- Elastic layer between a brazed vacuum interrupter and the epoxy that is later gelled hot around it. The resin shrinks more than the ceramic and must neither crack nor part from it.
- Interrupter, measured from its lower end: 290 mm long. Ceramic 116 mm across from 19 to 271 mm; metal caps 111 mm across at both ends, with 7 mm corner radii.
- A 50 mm collar leaves the upper cap in the centre.
- The resin column outside is 154 mm across and needs at least 15 mm of wall.
- The resin must still hold the interrupter firmly along its axis against a contact force of 3 kN.
- Phase voltage stands across the resin, so there may be no air pockets.
- 1800 a year.

Epoxy cast straight onto the ceramic would shrink onto a body that does not give. A soft skin takes up the difference.

- **Process:** liquid silicone is injected round the finished interrupter. It fills the steps between caps and ceramic, where a slipped-on sleeve would trap air.
- **Thickness:** 122 mm outside, which gives 3 mm over the ceramic and 5.5 mm over the caps, and leaves 16 mm of resin.
- **Outer form:** one plain cylinder with 10 mm radii at its ends, so that the resin gets no sharp inner corner there from which to crack. The skin's edge at 91 mm across is rounded by 1.5 mm at both ends, since a square one would mould just such a corner into the resin.
- **Ends:** the skin turns in over the caps' corners, 2 mm thick, and stops at 91 mm across. Inside that circle the resin bears directly on the metal. At the upper cap this is π/4 × (91² − 50²) = 4540 mm², so even all 3 kN would press with only 0.7 MPa, and the interrupter cannot sink into rubber.

CAD program (build123d, mm):

```python
"""Cushion. z counts from the floor under the breaker: the interrupter's lower end lies at z = 1175."""

from build123d import *

REAR = (0, 1, 0)
BOTTLE_Z = (1175, 1465)
CERAMIC_D = 116
CAP_H = 19
CAP_T = 2
CAP_D = 111
CUSHION_D, CUSHION_LIP = 122, 2
CAP_RADIUS = 5  # inside the cap's bend


def outline(*corners):
    """A sketch through corners (u, v) or (u, v, radius)."""
    points = [c[:2] for c in corners]
    if sum(a[0] * b[1] - b[0] * a[1] for a, b in zip(points, points[1:] + points[:1])) < 0:
        points.reverse()
    with BuildSketch() as sketch:
        Polygon(*points, align=None)
        for u, v, radius in (c for c in corners if len(c) == 3):
            fillet(sketch.vertices().sort_by_distance((u, v, 0))[0], radius)
    return sketch.sketch


def turned(*profile, axis="Z", height=0, mode=Mode.ADD):
    """Revolves a profile of (radius, along) about Z, or about a line along Y at that height."""
    if axis == "Z":
        revolve(Plane.XZ * outline(*profile), Axis.Z, mode=mode)
    else:
        revolve(Plane.XY.offset(height) * outline(*profile), Axis((0, 0, height), REAR), mode=mode)


(low, high), cap, ceramic, skin, lip = BOTTLE_Z, CAP_D / 2, CERAMIC_D / 2, CUSHION_D / 2, CUSHION_LIP
corner = CAP_RADIUS + CAP_T
mouth = cap - corner - 3
with BuildPart() as cushion:
    turned((mouth, low), (mouth, low - lip, 1.5), (skin, low - lip, 10), (skin, high + lip, 10), (mouth, high + lip, 1.5), (mouth, high),
           (cap, high, corner), (cap, high - CAP_H), (ceramic, high - CAP_H), (ceramic, low + CAP_H), (cap, low + CAP_H), (cap, low, corner))

result = cushion.part
```
